We need 600 a year of the plate that closes each end of a filter box. The box hangs under a laboratory safety cabinet, between the two sides of its stand.

Depths count from the cabinet's back, heights from the underside of the box's rim.
- The box's sheets are 1,197 mm long. Their outer faces are the back at 60 mm, the floor 600 mm down, and a front that runs from 410 mm at the rim to 347 mm at the floor.
- The stand's inner faces are 1,200 mm apart. Each has two M6 threads, at 320 mm depth, 143 and 463 mm down with the box in its final place. The screws go in from inside the box; their heads are 10.5 mm across.

The empty box, about 41 kg, first hangs on these four screws. The cabinet is then set on the stand, and the box is drawn up against it, squeezing a gasket from 6 to 4 mm. Only then are the four screws tightened. The box must be airtight and withstand ethanol and fumigation.

The plate follows the outer faces of back, floor and front, so it covers their edges and one weld runs round the outside. The 1.5 mm between the box's sheets and the stand sets its thickness. It is flat DC01 steel, laser-cut, welded in and powder-coated.

The two screw holes are upright slots, 11 x 6.6 mm, centred on the final position. An M6 screw can move 2.5 mm either way in them. The loose box therefore hangs 2.5 mm low, and the free gasket, 2 mm too thick, still lies 0.5 mm below the cabinet as that is set down. Round 6.6 mm holes would give only 0.3 mm, and the cabinet would land on the gasket.

While the box hangs, each screw carries 41 x 9.81 / 4 = 100 N. On 6 x 1.5 mm of sheet that is 11 MPa. The 10.5 mm heads still bear on almost 2 mm at each side of the slot. They stop 0.25 mm short of its ends, so sealant has to close it.

The model, in FreeCAD:

```python
"""Box end."""

from math import radians, tan
import FreeCAD as App
import Part
from FreeCAD import Vector

BASE = 795
SHEET = 1.5
PLATE = 3
CHAMBER = 600
TROUGH = 55
SQUEEZED = 4
STAND_X = 85
RUNNER_TOP = 150
UPRIGHT = 300
BOX_BACK, BOX_FRONT, BOX_H, BOX_LEAN = 60, 410, 600, 6
RIM = -TROUGH - SQUEEZED - PLATE  # underside of the box's rim
BOX_TOE = BOX_FRONT - BOX_H * tan(radians(BOX_LEAN))
BOTH = (-1, 1)
CLEAR = {3: 3.4, 4: 4.5, 5: 5.5, 6: 6.6, 8: 9}
BOX_SCREWS = [Vector(STAND_X + UPRIGHT / 2 + 85, k * (CHAMBER - SHEET), RUNNER_TOP - BASE + h) for k in BOTH for h in (120, 440)]


def flat(outline, t=SHEET, y=0):
    """Makes a flat of sheet with an outline in x and z, centred on y."""
    points = [Vector(x, y - t / 2, z) for x, z in outline]
    face = Part.Face(Part.makePolygon(points + points[:1]))
    return face.extrude(Vector(0, t, 0))


def slot(place, length, width, depth=4):
    """Makes the cutter of an upright slot about a place, running along y."""
    r = width / 2
    s = length / 2 - r
    a = place + Vector(-r, -depth, -s)
    b = place + Vector(-r, -depth, s)
    c = place + Vector(r, -depth, s)
    d = place + Vector(r, -depth, -s)
    top = place + Vector(0, -depth, length / 2)
    bottom = place + Vector(0, -depth, -length / 2)
    wire = Part.Wire([
        Part.LineSegment(a, b).toShape(),
        Part.Arc(b, top, c).toShape(),
        Part.LineSegment(c, d).toShape(),
        Part.Arc(d, bottom, a).toShape(),
    ])
    return Part.Face(wire).extrude(Vector(0, 2 * depth, 0))


def local(origin, places):
    return [place - origin for place in places]


p = flat([(BOX_BACK, 0), (BOX_BACK, -BOX_H), (BOX_TOE, -BOX_H), (BOX_FRONT, 0)])
for seat in local(Vector(0, CHAMBER, RIM), BOX_SCREWS[2:]):
    p = p.cut(slot(seat, 11, CLEAR[6]))  # the box rises to the cabinet before these screws are tightened

result = p
Part.show(result)
```
